- Locks the latch lever of a folding drone arm, so that it can't be lifted by accident. A thumb pressing down from above frees it.
- Datum: the catch's 5 mm pivot pin in the lever; x toward the lever's grip, z up.
- Keeper on the arm: a ledge from x = -2 to 1, underside at z = -10.5. Its top, at z = -6.5, runs inboard to x = -12. Below the ledge the arm's socket ends at x = -2, and the arm's tube runs on under the catch, with its top at z = -18.5.
- Lever: a channel 14.4 wide, ending at x = 25. Its web lies from z = 7 to 10.5, with a window from x = -33 to -9.5.
- Spring: 6.5 mm outside, on x = 12.5, upper seat at z = 9, 13.5 long as fitted; 7 to 15 N at the thumb.
- A stray pull on the lever may load the catch with 100 N.
- Outdoors, gloved hands. 400 a year.

One rocking piece does the whole job. Its toe reaches 2.8 mm under the keeper with 0.3 mm of play. The thumb pad passes up through the window and stands 5 mm above the lever, where a glove finds it. The spring pushes the tail down, and the arm of the pad then rests against the web, which sets the locked position.

Pressing the pad turns the catch 19° until its tail meets the web. The toe then clears the keeper's edge by about 0.8 mm. The pivot lies 1 mm inboard of that edge, so a pull that bears on the edge draws the toe in rather than out.

The piece is 14 mm wide and fills the channel with 0.2 mm each side, so it can't tilt. At 100 N the neck behind the toe, 6 mm thick, sees under 10 MPa, so 6061-T6 is ample. It is milled from bar as one outline, with the pivot reamed and a 7.5 mm spring seat sunk in the tail, then anodised.

The model, in build123d:

```python
"""Safety catch."""

import functools
from build123d import *

SOCKET_L = 76
TOP_FIN = 14
LEVER_WEB = 55.5
CATCH_PIVOT, CATCH_TAIL = (78, 48.5), (96.5, 49.5)  # inboard of the keeper's edge, so that a pull on the lever draws the catch in
THUMB_X = (53, 64)
THUMB_TOP = 64
KEEPER_X, KEEPER_Z = SOCKET_L + 3, (38, 42)
LATCH_PIN_D = 5
SPRING_X = 90.5
SPRING_D = 6.5
SPRING_SEATS = (44, 57.5)
UP = (Align.CENTER, Align.CENTER, Align.MIN)
piece = functools.cache


def outline(corners, plane=Plane.XY):
    """A sketch through corners (x, y), or (x, y, radius) where they are rounded."""
    area = sum(a[0] * b[1] - b[0] * a[1] for a, b in zip(corners, [*corners[1:], corners[0]]))
    with BuildSketch(plane) as sketch:
        Polygon(*[c[:2] for c in corners[::1 if area > 0 else -1]], align=None)
        for x, y, radius in (c for c in corners if len(c) == 3):
            fillet(sketch.vertices().sort_by_distance((x, y, 0))[0], radius)
    return sketch.sketch


def holes(points, d, start, end, along="z"):
    """Holes at points (x, y) along z, (y, z) along x or (x, z) along y, in the piece that is being built."""
    place = {"z": lambda a, b: Pos(a, b, start), "x": lambda a, b: Pos(start, a, b) * Rot(0, 90, 0), "y": lambda a, b: Pos(a, start, b) * Rot(-90, 0, 0)}[along]
    with Locations(*[place(*p) for p in points]):
        Cylinder(d / 2, end - start, align=UP, mode=Mode.SUBTRACT)


@piece
def make_safety_catch():
    """Its toe hooks under the keeper, and the arm of its pad rests against the underside of the lever's web. The thumb presses its pad down through the web, while the fingers lift the lever.
    Drawn with x = 0 at the seam of the arm's fold joint and z = 0 on the axis of the arm's tube, so the pivot lies at x = 78, z = 48.5."""
    (x, z), (end, back), toe, throat = CATCH_PIVOT, CATCH_TAIL, KEEPER_Z[0] - 0.3, KEEPER_X + 3
    thumb = [(x - 5, z - 5, 4), (THUMB_X[0], z + 5.5, 2), (THUMB_X[0], THUMB_TOP, 2), (THUMB_X[1], THUMB_TOP, 2), (THUMB_X[1], LEVER_WEB, 2.2), (x - 2, LEVER_WEB, 2)]
    tail = [(x + 8, back, 2.2), (end, back), (end, back - 8, 2), (89, back - 8, 3)]
    hook = [(86.5, toe - 6, 2), (80, toe - 6, 1), (SOCKET_L + 0.2, toe - 1), (SOCKET_L + 0.2, toe), (throat, toe, 2.2), (throat, z - 5, 2.2)]
    with BuildPart() as catch:
        extrude(outline([*thumb, *tail, *hook], Plane.XZ), TOP_FIN / 2, both=True)
        holes([CATCH_PIVOT], LATCH_PIN_D, -TOP_FIN, TOP_FIN, "y")
        holes([(SPRING_X, 0)], SPRING_D + 1, SPRING_SEATS[0], LEVER_WEB)
    return catch.part


result = make_safety_catch()
```
